- A safety shutter covers the live contacts behind a draw-out circuit breaker. On each side of the breaker's body, this part holds the shutter open until the bars have left it, then lets it fall.
- It sits on the outer face of the body's steel side plate. The follower is a round pin of 10 mm on a lever. The pin spans 0.3 to 4.5 mm from that face, and the lever turns beyond.
- Datum: the underside of the lifted pin, with the breaker connected.
- The body moves 46 mm forward. The bars leave the shutter at 23.3. By 35 the pin must have reached its rest, 8 lower and 4.2 further forward.
- The shutter moves 4.2 times as far as the pin, and may sag 1.5 before the bars are out.
- The lifted pin presses with 100 N (23.5 N at the shutter x 4.2).
- An earthing contact wipes the plate from 25 below the datum.
- 50,000 a year.

This is a cam with two tasks: a level top while the bars are in the shutter, and a steep end once they are out.

The top runs level to a corner 23.3 mm behind the pin's connected place, which is where the bars leave. The corner is rounded by 3 so that the pin rolls over it. That lets the pin sink 0.2 early and the shutter 0.8, within the 1.5 allowed.

Behind the corner the edge falls at 60 degrees. The pin then reaches its rest at 35 mm of travel, just in time. At 45 degrees it would need 37.6. The slope is 10.4 deep, so on the way in it meets the lowered pin well above its foot.

The plate is 3 mm thick: the pin bears on 2.7 of that, and the lever passes 1.5 clear. At 20 high it stays 5 above the earthing contact.

It is a flat blank of mild steel, spot-welded to the side plate and zinc plated with it. The same blank serves both sides.

The part in build123d (millimetres):

```python
"""Shutter ramp."""

from functools import cache
from math import cos, radians, sin
from build123d import *

def polar(centre, radius, angle):
    return (centre[0] + radius * cos(radians(angle)), centre[1] + radius * sin(radians(angle)))


O = (0, 0)
PLATE = 3
BAR_END = 319
SHUTTER_Y = 295.7
AXES = {"x": (1, 0, 0), "y": (0, 1, 0), "z": (0, 0, 1)}


def point(axis, at, along):
    return {"x": (along, *at), "y": (at[0], along, at[1]), "z": (*at, along)}[axis]


def prism(sketch, axis, start, end, mode=Mode.ADD):
    plane = {"x": Plane.YZ, "y": Plane.XZ, "z": Plane.XY}[axis]
    extrude(Pos(point(axis, O, start)) * (plane * sketch), end - start, dir=AXES[axis], mode=mode)


def outline(*corners):
    """A polygon of corners (u, v), or (u, v, radius) where they are rounded."""
    if sum(p[0] * q[1] - q[0] * p[1] for p, q in zip(corners, corners[1:] + corners[:1])) < 0:
        corners = corners[::-1]
    with BuildSketch(mode=Mode.PRIVATE) as sketch:
        Polygon(*[c[:2] for c in corners], align=None)
        for corner in corners:
            if corner[2:]:
                fillet(sketch.vertices().sort_by_distance((*corner[:2], 0))[0], corner[2])
    return sketch.sketch


@cache
def make_shutter_ramp():  # holds the shutter open until the bars have left it
    corner = BAR_END - SHUTTER_Y
    with BuildPart() as ramp:
        prism(outline((-12, 0, 2), (corner, 0, 3), (*polar((corner, 0), 12, -60), 2), (corner + 6, -20, 2), (-12, -20, 2)), "z", 0, PLATE)
    return ramp.part


result = make_shutter_ramp()
```
